**Background:** the short-circuited winding of an asynchronous motor's rotor: bars through a lamination stack, joined at both ends.

**Requirements**
- Stack: 240 long, 102.6 across, later skimmed to 102.2. It has 28 closed slots, skewed 10° end to end. Each is pear-shaped, 1.25 in radius at 34 from the axis and 2.8 at 47.8.
- 11 kW at 1,710 rpm in a field of 1,800 rpm; cage loss near 600 W.
- A shaft collar, 56 across and 10 long, lies against the stack's drive end.
- The finished rotor slides through a 103 bore.
- The enclosed air at the drive end should be stirred.
- Metal must be available for balancing at both ends.
- Our pressure die casting runs A380 only.
- 1,000 a year.

Slip of 90 in 1,800 rpm is 5%, so the cage turns 11,000 × 0.05 / 0.95 = 580 W into heat. That leaves no room for a poor conductor. A380 has about 23% IACS and would lose about 960 W in the same slots. A356 has 38%, so the cage is poured in A356 in a gravity die, straight into the hot stack.

The slots give bars of 71 mm². The end rings are 14 mm thick, 101.4 mm outside and 60 mm inside, about 280 mm² with their 3° draft. The outside stays clear when the core is skimmed to 102.2 mm; the bore clears the shaft collar by 2 mm a side.

Seven blades, 12 mm high, stand on the drive-end ring to stir the air. Balancing holes, 8 mm across and 8 mm deep, go into both rings, between two blades at the drive end. Their number and place vary from rotor to rotor.

The part in CadQuery (millimetres):

```python
"""Rotor cage."""

import math
import cadquery as cq

SHEET, SHEETS = 0.5, 480
CORE_L = SHEETS * SHEET
STATOR_SLOTS = 36
ROTOR_SLOTS, SKEW = 28, 360 / STATOR_SLOTS
ROTOR_SLOT = ((34, 1.25), (47.8, 2.8))
END_RING_D, END_RING_BORE, END_RING_T, DIE_DRAFT = 101.4, 60, 14, 3
END_RING_R = (END_RING_D + END_RING_BORE) / 4
WAFTERS, WAFTER_L, WAFTER_W, WAFTER_H = 7, 13, 5, 12
BALANCE_D, BALANCE_DEEP, BALANCE_PITCH = 8, 8, 16  # holes that bring the rotor to G2.5; their number and place differ from rotor to rotor


def polar(r, degrees):
    return r * math.cos(math.radians(degrees)), r * math.sin(math.radians(degrees))


def slope(degrees):
    return math.tan(math.radians(degrees))


def pear(ends):
    """A slot between two round ends, which leaves teeth of even width."""
    (x0, r0), (x1, r1) = ends
    s = (r1 - r0) / (x1 - x0)
    c = math.sqrt(1 - s * s)
    return (
        cq.Workplane("XY")
        .moveTo(x0 - r0 * s, r0 * c)
        .threePointArc((x0 - r0, 0), (x0 - r0 * s, -r0 * c))
        .lineTo(x1 - r1 * s, -r1 * c)
        .threePointArc((x1 + r1, 0), (x1 - r1 * s, r1 * c))
        .close()
        .val()
    )


def twisted(rim, high, turn, steps=4):
    """A sketch that turns about z as it rises."""
    rims = [rim.moved(cq.Location((0, 0, high * k / steps), (0, 0, 1), turn * k / steps)) for k in range(steps + 1)]
    return cq.Solid.makeLoft(rims, True)


def cage_bars():
    bar = twisted(pear(ROTOR_SLOT), CORE_L, SKEW)
    return cq.Workplane("XY").newObject(
        [bar.moved(cq.Location((0, 0, 0), (0, 0, 1), k * 360 / ROTOR_SLOTS)) for k in range(ROTOR_SLOTS)]
    )


def end_ring(high, blades=0):
    """A short-circuit ring; at the drive end it has blades that stir the air."""
    lean = high * slope(DIE_DRAFT)
    end = (
        cq.Workplane("XZ")
        .polyline([(END_RING_BORE / 2, 0), (END_RING_D / 2, 0), (END_RING_D / 2 - lean, high), (END_RING_BORE / 2 + lean, high)])
        .close()
        .revolve(360, (0, 0, 0), (0, 1, 0))
    )
    if blades:
        end = end.union(
            cq.Workplane("XY", origin=(0, 0, high))
            .polarArray(END_RING_R, 0, 360, blades)
            .slot2D(WAFTER_L, WAFTER_W)
            .extrude(WAFTER_H, taper=DIE_DRAFT)
        )
    return end.cut(
        cq.Workplane("XY", origin=(0, 0, high))
        .pushPoints(balance_holes())
        .circle(BALANCE_D / 2)
        .extrude(-BALANCE_DEEP)
    )


def balance_holes():
    """Where a ring is drilled, between two blades."""
    return [polar(END_RING_R, 180 + side * BALANCE_PITCH / 2) for side in (-1, 1)]


bars, front, rear = cage_bars(), end_ring(END_RING_T, WAFTERS), end_ring(END_RING_T)

result = (
    front.rotate((0, 0, 0), (1, 0, 0), 180)
    .union(bars)
    .union(rear.translate((0, 0, CORE_L)))
)
```
